- Corner upright of a machine base; 40 a year, four to a machine.
- Datum: the upright's axis at mid-height. It reaches from 291 mm below to 291 mm above.
- Below it sits a castor pad, above it an 8 mm top plate. Horizontal 50 mm square tubes meet its two inner sides at both ends.
- Cover panels lie on its two outer sides, 25 mm from the axis. Their M5 screws sit 6 mm inward of the axis, at heights −254, 0 and +254 mm.
- At the front corners a door hinges on the inner side that faces across the machine: M5 screws on the axis line, at ±131 and ±147 mm.
- Load: 2,450 N upward from the castor, up to 55 mm off the axis in any direction.
- Indoors, with occasional coolant drips.

The upright carries little but has to take screws on three sides and welds near both ends, so I saw it from 50 × 50 × 2.5 mm S235 tube, 582 mm long. In the worst diagonal direction the castor's offset gives 2,450 × 78 / 6,450 = 30 MPa of bending. The push adds 2,450 / 424 = 6 MPa at a section with two holes. Steel that yields at 235 MPa has ample reserve.

A 2.5 mm wall holds only three turns of an M5 thread. The ten holes are therefore 7 mm, for rivet nuts: six for the panels and four for the hinges.

The pattern is symmetrical about mid-height. Turned over, the same piece serves the opposite hand, so one drilling jig covers all four corners. At the rear corners each upright carries four hinge holes that it doesn't use.

The part in build123d (millimetres):

```python
"""Leg. Drawn as the front left one; turned over, it serves on the right."""

import math
from build123d import *

RIVET_NUT = {4: (6, 8, 3), 5: (7, 9, 3.5), 6: (9, 11, 4)}  # hole, length when set, start of the thread
BASE_LOW, BASE_TOP, TOP_T, SHEET = 120, 710, 8, 1.5
TUBE, TUBE_WALL, TUBE_R = 50, 2.5, 5
FRAME_TOP = BASE_TOP - TOP_T
FRAME_MID, LEG_L = (BASE_LOW + FRAME_TOP) / 2, FRAME_TOP - BASE_LOW
SKIN_INSET = 6
SKIN_ROW = 254
SKIN_FRONT_X = 152
SKIN_SIDE_Y = 225
DOOR_HINGE_Z = 139
ISOLATOR_AT = (284, 485)
GUTTER_X = 362
GUTTER_SCREW = 30
SUMP_X = -110
HATCH = (530, 390)
HATCH_Z = 366
HATCH_LAP = (26, 6)
HATCH_ROW = 100
PANEL = (440, 214, 90)


def frame(at, z, x=None):
    """A place at a point, with its z axis (and x axis) along the given ways."""
    return Plane(origin=at, z_dir=z, x_dir=x).location


BACKPLATE_BOLT = 165
DRIVE_X, DRIVE_Z, INVERTER_X, FILTER_X = [-390 + 62 * k for k in range(6)], 500, 30, 150
WALL_UNITS = {  # width, height, depth, and the plugs and terminals on the front
    "Servo drive": (44, 136, 130, [(-10, 35, 12, 50), (-10, -40, 12, 36), (10, 20, 12, 36), (10, -40, 10, 20)]), "Inverter": (72, 116, 130, [(0, 25, 56, 44), (0, -42, 60, 16)]),
    "Mains filter": (50, 124, 70, [(0, 48, 36, 14), (0, -48, 36, 14)]), "Main breaker": (75, 100, 68, [(0, 0, 60, 60)])}
UNIT_BOLTS = {name: unit[1] / 2 + 8 for name, unit in WALL_UNITS.items()}
UNITS = [*(("Servo drive", x, DRIVE_Z) for x in DRIVE_X), ("Inverter", INVERTER_X, DRIVE_Z), ("Mains filter", FILTER_X, DRIVE_Z), ("Main breaker", *ISOLATOR_AT)]
DIN_Z = 280
DUCT_Z = (372, 206)
DIN_BOLTS = (-390, 0, 390)
CUT = Mode.SUBTRACT


def span(s):
    return sorted(s) if isinstance(s, (tuple, list)) else (-s / 2, s / 2)


def point(axis, at, along):
    return {"X": (along, *at), "Y": (at[0], along, at[1]), "Z": (*at, along)}[axis]


def corners(u, v, at=(0, 0)):
    return [(at[0] + i * u, at[1] + j * v) for j in (-1, 1) for i in (-1, 1)]


def boss(axis, d, along, at=((0, 0),), mode=Mode.ADD):
    a, b = span(along)
    with Locations(*(frame(point(axis, p, (a + b) / 2), point(axis, (0, 0), 1)) for p in at)):
        Cylinder(d / 2, b - a, mode=mode)


def holes(axis, d, along, at=((0, 0),)):
    boss(axis, d, along, at, CUT)


def prism(axis, outline, along, mode=Mode.ADD):
    """An extruded outline of (u, v) or (u, v, corner radius)."""
    a, b = span(along)
    with BuildSketch({"X": Plane.YZ.offset(a), "Y": Plane.XZ.offset(-a), "Z": Plane.XY.offset(a)}[axis]) as sketch:
        Polygon(*(p[:2] for p in outline), align=None)
        for u, v, r in (p for p in outline if len(p) == 3):
            fillet(sketch.vertices().sort_by_distance((u, v, 0))[0], r)
    extrude(sketch.sketch, b - a, dir=point(axis, (0, 0), 1), mode=mode)


def rounded(u, v, r):
    (u0, u1), (v0, v1) = span(u), span(v)
    return [(u0, v0, r), (u1, v0, r), (u1, v1, r), (u0, v1, r)]


def box_tube(axis, along, size=(TUBE, TUBE), wall=TUBE_WALL, r=TUBE_R):
    prism(axis, rounded(*size, r), along)
    prism(axis, rounded(size[0] - 2 * wall, size[1] - 2 * wall, r - wall), along, CUT)


SKIN_EDGE = (LEG_L - TUBE) / 2 - SKIN_ROW
LID_BOLTS = [(x, PANEL[2] - 11) for x in (-180, 180)]
HATCH_BOLTS = corners((HATCH[0] + HATCH_LAP[0]) / 2, HATCH_ROW)
RIVET_NUTS = {  # in walls too thin to tap: thread, axis, outer face, places
    "Leg": [*((5, axis, -TUBE / 2, [(SKIN_INSET, z) for z in (-SKIN_ROW, 0, SKIN_ROW)]) for axis in "XY"),
            (5, "X", TUBE / 2, [(0, s * DOOR_HINGE_Z + z) for s in (-1, 1) for z in (-8, 8)])],
    "End tube": [(5, "Y", -TUBE / 2, [(x, SKIN_EDGE) for x in (-SKIN_FRONT_X, SKIN_FRONT_X)])],
    "Side tube": [(5, "Y", -TUBE / 2, [(x, SKIN_EDGE) for x in (-SKIN_SIDE_Y, SKIN_SIDE_Y)])],
    "Stile": [(6, "Y", -TUBE / 2, [(0, -BACKPLATE_BOLT), (0, BACKPLATE_BOLT)])],
    "Cross bearer": [(5, "Z", TUBE / 2, [(s * GUTTER_X + x, 0) for s in (-1, 1) for x in (-GUTTER_SCREW, GUTTER_SCREW)])],
    "Rear skin": [(5, "Z", -SHEET / 2, [(SUMP_X + x, HATCH_Z + z - FRAME_MID) for x, z in HATCH_BOLTS])],
    "Backplate": [(4, "Z", 0, [(x, z + s * UNIT_BOLTS[name] - FRAME_MID) for name, x, z in UNITS for s in (-1, 1)] + [(x, z - FRAME_MID) for x in DIN_BOLTS for z in (DIN_Z, *DUCT_Z)])],
    "Operator panel": [(4, "Y", s * PANEL[1] / 2, LID_BOLTS) for s in (-1, 1)],
}


def rivet_holes(piece, wall=TUBE_WALL):
    for d, axis, face, at in RIVET_NUTS[piece]:
        holes(axis, RIVET_NUT[d][0], (face, face - math.copysign(wall, face)), at)


with BuildPart() as leg:
    box_tube("Z", LEG_L)
    rivet_holes("Leg")

result = leg.part
```
